A robot must know whether its coupling pins are up or down. Two inductive sensors watch the end of an 8 mm steel cross pin that rises with one of them, and this part holds the sensors. Take as datum the robot's top plate, straight below the cross pin's end. The cross pin's axis stands 38 mm high when up and 8 mm when down.

The sensors are M8 x 1 threaded barrels, 30 mm long, with a range of 1.5 mm and lock nuts 13 mm across flats. They face the pin's end squarely. A lever swings just behind that end, so only the sensors may come close. A hood leaves 57 mm of height and 52 mm away from the pin. Indoors, with light vibration; 1,000 a year.

Both sensors look the same way, one above the other, 30 mm apart. A plain upright block with two tapped holes, at 8 and 38 mm, holds them in line and lets each be screwed to its gap. I set 0.8 mm, about half the range.

The block is a 48 mm length sawn from 12 x 40 mm aluminium bar, so only holes are left to make. It stands 4.5 mm clear of the cross pin's end. Twelve millimetres give twelve turns of the fine thread, and the barrel still reaches out behind for its lock nut. The upper nut needs 7.5 mm above its axis, and the block has 10.

Two M5 screws come up from below into blind threads, 13 mm to each side of the sensors. The 40 mm width gives them that place, with 6.5 mm of metal between screw and lower sensor. In 6061 the bare surface is good enough indoors.

The model, in CadQuery:

```python
"""Sensor block. The origin is the middle of its foot, on the top plate; the cross pin's end lies 10.5 from there toward +x."""

import cadquery as cq

SIDES = (1, -1)
PITCH = {3: 0.5, 4: 0.7, 5: 0.8, 6: 1, 8: 1.25, 10: 1.5, 12: 1.75}
HEIGHT = 300
MODULE_T = 10
MODULE_LID_T = 3
MODULE_Z = HEIGHT + MODULE_T + MODULE_LID_T
PIN_L = 69
PIN_TOP = 400
PIN_STROKE = 30
CROSS_PIN_Z = 20
SENSOR_BLOCK = (12, 40, 48)


def blind_tap(thread, depth):
    """A tapped hole upward from the origin; it is drilled three pitches deeper."""
    core, end = thread - PITCH[thread], depth + 3 * PITCH[thread]
    return (
        cq.Workplane("XZ")
        .polyline([
            (0, 0),
            (thread / 2, 0),
            (thread / 2, depth),
            (core / 2, depth),
            (core / 2, end),
            (0, end + 0.3 * core),
        ])
        .close()
        .revolve(360, (0, 0), (0, 1))
    )


CROSS_PIN_HEIGHT = PIN_TOP - PIN_L + CROSS_PIN_Z
SENSOR_BLOCK_SCREWS = [(0, s * 13, 0) for s in SIDES]
SENSOR_SEATS = [(0, CROSS_PIN_HEIGHT - down - MODULE_Z) for down in (0, PIN_STROKE)]

block = cq.Workplane("XY").box(*SENSOR_BLOCK, centered=(True, True, False))
sensor_holes = cq.Workplane("YZ").pushPoints(SENSOR_SEATS).circle(8 / 2).extrude(SENSOR_BLOCK[0], both=True)  # M8 x 1
block = block.cut(sensor_holes)
for place in SENSOR_BLOCK_SCREWS:
    block = block.cut(blind_tap(5, 14).translate(place))

result = block
```
